We need the plate between a robot joint's output hub and the limb it moves. Take the hub's front face as z = 0; the limb's face lies at z = 7.

The limb brings sixteen M3 screws on a 69 mm circle, the first at 11.25°, which thread into the hub behind. It centres on a 75 mm pilot and a 30 mm recess, and has one 2 mm locating pin at radius 34, −67.5°. The hub has M3 threads at radius 34, at 0, 90, 180 and 270°, to hold the plate before the limb is fitted. Two 6 mm dowels stand 4.5 mm out of it, at radius 27, 22.5° and radius 23, 202.5°. A 29.06 mm sleeve with a 26 mm bore stands 2.8 mm out of its centre and must be kept from coming forward; a cable runs through it.

Peak torque is 120 Nm, with 2,000 N sideways. Keep it light. 5,000 a year.

The limb's screws run through this plate into the hub, so it works as a clamped disc and passes the torque by friction: 16 × 2,400 N × 0.15 × 0.0345 m = 199 Nm against 120. It needs flat faces and strength under the limb's screws, hence 7075, turned from bar, then drilled and milled.

The four holding screws sit in pockets open to the rim, 4.5 mm deep, so their 3 mm heads stay below the limb's face. One dowel gets a round hole and the other a radial slot, so two dowels cannot fight over their distance. Their unlike radii let the plate go on one way only.

A socket 3 mm deep traps the sleeve with 0.2 mm of play. Two curved hollows, 11 mm wide and 4 mm deep, take weight from the rear between the dowels, well inside the screw circle.

CAD program (CadQuery, mm):

```python
"""Output flange. The limb's screws pass through it and clamp it to the hub. A hole and a slot take the two dowels; they lie on unlike radii, so it goes on one way only.
Here the hub's front face lies at z = 7 and the limb's face at z = 14: take 7 off for the brief's z."""

import math
import cadquery as cq

FLANGE_D = 75
FLANGE_SEAM_Z = 7
FLANGE_Z = 14
RELIEF_D, RELIEF_DEPTH = 40, 0.3
MOUTH_D, MOUTH_Z, THROAT_D = 30, 11.5, 26
EDGE = 0.3
FLANGE_HOLES, FLANGE_HOLE_R, FLANGE_HOLE_D = 16, 34.5, 3.2
SCREWS = 4
POCKET_W, POCKET_ROUND = 6.4, 1.2
FLANGE_POCKET_Z = 9.5
FLANGE_SCREW_R = 34
LOCATOR_L, LOCATOR_W, LOCATOR_DEPTH = 3.2, 2, 2.5
FLANGE_LOCATOR_ANGLE = -67.5
FLANGE_POCKET = (FLANGE_SCREW_R, FLANGE_D / 2, POCKET_W, POCKET_ROUND)
THREAD = {2: (0.4, 2.2), 2.5: (0.45, 2.7), 3: (0.5, 3.4), 4: (0.7, 4.5)}
SLIP = 0.04
SLOT_TRAVEL = 0.6
HOLLOW_R = 24
HOLLOW_W = 11
HOLLOW_ARC = 120
FLANGE_HOLLOW = 4
DRIVE_DOWEL_D, DRIVE_DOWEL_L, DRIVE_DOWEL_RADII, DRIVE_DOWEL_ANGLE, DRIVE_DOWEL_Z = 6, 12, (27, 23), 22.5, -0.5
HEAD_D = 29
HEAD_SOCKET_Z = 10
HEAD_ROOM_D = HEAD_D + 0.2


def polar(radius, angle):
    return radius * math.cos(math.radians(angle)), radius * math.sin(math.radians(angle))


def circle_of(radius, count, start=0):
    return [polar(radius, start + k * 360 / count) for k in range(count)]


def broken(corners):
    """The (diameter, z) points of a turned section; a third number on a corner is its chamfer."""
    points = []
    for before, corner, after in zip(corners[-1:] + corners[:-1], corners, corners[1:] + corners[:1]):
        d, z, *size = corner
        for other in (before, after) if size else ():
            share = size[0] / math.hypot((other[0] - d) / 2, other[1] - z)
            points.append((d + (other[0] - d) * share, z + (other[1] - z) * share))
        if not size:
            points.append((d, z))
    return points


def turned(corners):
    """A turned piece, its half section revolved about z."""
    points = [(d / 2, z) for d, z in broken(corners)]
    return cq.Workplane("XZ").polyline(points).close().revolve(360, (0, 0, 0), (0, 1, 0))


def radial_slot(at, width):
    """It holds a pin round the axis, and leaves it free toward it."""
    angle = math.degrees(math.atan2(at[1], at[0]))
    return cq.Workplane("XY", origin=(at[0], at[1], FLANGE_SEAM_Z)).slot2D(SLOT_TRAVEL + width, width, angle)


def pocket_lip(rim_r, width, rounding):
    """Where a screw pocket's wall begins to round off toward the rim."""
    return math.sqrt((rim_r + 0.1 - rounding) ** 2 - (width / 2 + rounding) ** 2)


def screw_pocket(screw_r, rim_r, width, rounding):
    """A pocket round a screw head that opens to the rim, with rounded lips."""
    half, lip_x = width / 2, pocket_lip(rim_r, width, rounding)
    outer = half + rounding
    mid = rounding * math.sqrt(0.5)
    return (
        cq.Workplane("XY", origin=(0, 0, FLANGE_POCKET_Z))
        .moveTo(screw_r, half)
        .lineTo(lip_x, half)
        .threePointArc((lip_x + mid, outer - mid), (lip_x + rounding, outer))
        .lineTo(rim_r + 2, outer)
        .lineTo(rim_r + 2, -outer)
        .lineTo(lip_x + rounding, -outer)
        .threePointArc((lip_x + mid, mid - outer), (lip_x, -half))
        .lineTo(screw_r, -half)
        .threePointArc((screw_r - half, 0), (screw_r, half))
        .close()
        .extrude(FLANGE_Z - FLANGE_POCKET_Z)
    )


DOWEL_ROOM = 0.5
DOWEL_MOUTH = 0.2
FLANGE_HOLES_AT = circle_of(FLANGE_HOLE_R, FLANGE_HOLES, 180 / FLANGE_HOLES)
FLANGE_SCREWS_AT = circle_of(FLANGE_SCREW_R, SCREWS)
DRIVE_DOWELS_AT = [polar(radius, DRIVE_DOWEL_ANGLE + 180 * k) for k, radius in enumerate(DRIVE_DOWEL_RADII)]
FLANGE_DOWEL_DEPTH = DRIVE_DOWEL_Z + DRIVE_DOWEL_L - FLANGE_SEAM_Z + DOWEL_ROOM
OUTPUT_FLANGE = [
    (MOUTH_D, FLANGE_Z - RELIEF_DEPTH, 0.5), (RELIEF_D, FLANGE_Z - RELIEF_DEPTH), (RELIEF_D + 2 * RELIEF_DEPTH, FLANGE_Z),
    (FLANGE_D, FLANGE_Z, EDGE), (FLANGE_D, FLANGE_SEAM_Z, EDGE), (HEAD_ROOM_D, FLANGE_SEAM_Z, EDGE), (HEAD_ROOM_D, HEAD_SOCKET_Z),
    (THROAT_D, HEAD_SOCKET_Z), (THROAT_D, MOUTH_Z, EDGE), (MOUTH_D, MOUTH_Z)]


def hollow(side):
    """One of the two pockets between the dowels that lighten the flange."""
    middle = DRIVE_DOWEL_ANGLE + side
    start, end = middle - HOLLOW_ARC / 2, middle + HOLLOW_ARC / 2
    inner, outer = HOLLOW_R - HOLLOW_W / 2, HOLLOW_R + HOLLOW_W / 2
    start_tip = cq.Vector(*polar(HOLLOW_R, start)) + cq.Vector(*polar(HOLLOW_W / 2, start - 90))
    end_tip = cq.Vector(*polar(HOLLOW_R, end)) + cq.Vector(*polar(HOLLOW_W / 2, end + 90))
    return (
        cq.Workplane("XY", origin=(0, 0, FLANGE_SEAM_Z))
        .moveTo(*polar(outer, start))
        .threePointArc(polar(outer, middle), polar(outer, end))
        .threePointArc((end_tip.x, end_tip.y), polar(inner, end))
        .threePointArc(polar(inner, middle), polar(inner, start))
        .threePointArc((start_tip.x, start_tip.y), polar(outer, start))
        .close()
        .extrude(FLANGE_HOLLOW)
    )


flange = turned(OUTPUT_FLANGE)
for side in (90, 270):
    flange = flange.cut(hollow(side))

# the dowels' slot and hole
dowel_d = DRIVE_DOWEL_D + SLIP / 2
flange = flange.cut(radial_slot(DRIVE_DOWELS_AT[1], dowel_d).extrude(FLANGE_DOWEL_DEPTH))
dowel_hole = turned([
    (0, 0), (dowel_d + 2 * DOWEL_MOUTH, 0), (dowel_d, DOWEL_MOUTH), (dowel_d, FLANGE_DOWEL_DEPTH),
    (0, FLANGE_DOWEL_DEPTH + dowel_d / 2 * math.tan(math.radians(20)))])
flange = flange.cut(dowel_hole.translate((*DRIVE_DOWELS_AT[0], FLANGE_SEAM_Z)))

# the screws' pockets
pocket = screw_pocket(*FLANGE_POCKET)
for k in range(SCREWS):
    flange = flange.cut(pocket.rotate((0, 0, 0), (0, 0, 1), k * 360 / SCREWS))

# the locator's slot
locator = (
    cq.Workplane("XY", origin=(*polar(FLANGE_SCREW_R, FLANGE_LOCATOR_ANGLE), FLANGE_Z))
    .slot2D(LOCATOR_L, LOCATOR_W, FLANGE_LOCATOR_ANGLE)
    .extrude(-LOCATOR_DEPTH)
)
flange = flange.cut(locator)

# the holes through the flange
limb_face = cq.Workplane("XY", origin=(0, 0, FLANGE_Z))
flange = (
    flange.copyWorkplane(limb_face)
    .pushPoints(FLANGE_HOLES_AT)
    .cskHole(FLANGE_HOLE_D, FLANGE_HOLE_D + 2 * EDGE, 90)
    .copyWorkplane(limb_face)
    .pushPoints(FLANGE_SCREWS_AT)
    .hole(THREAD[3][1])
)

result = flange
```
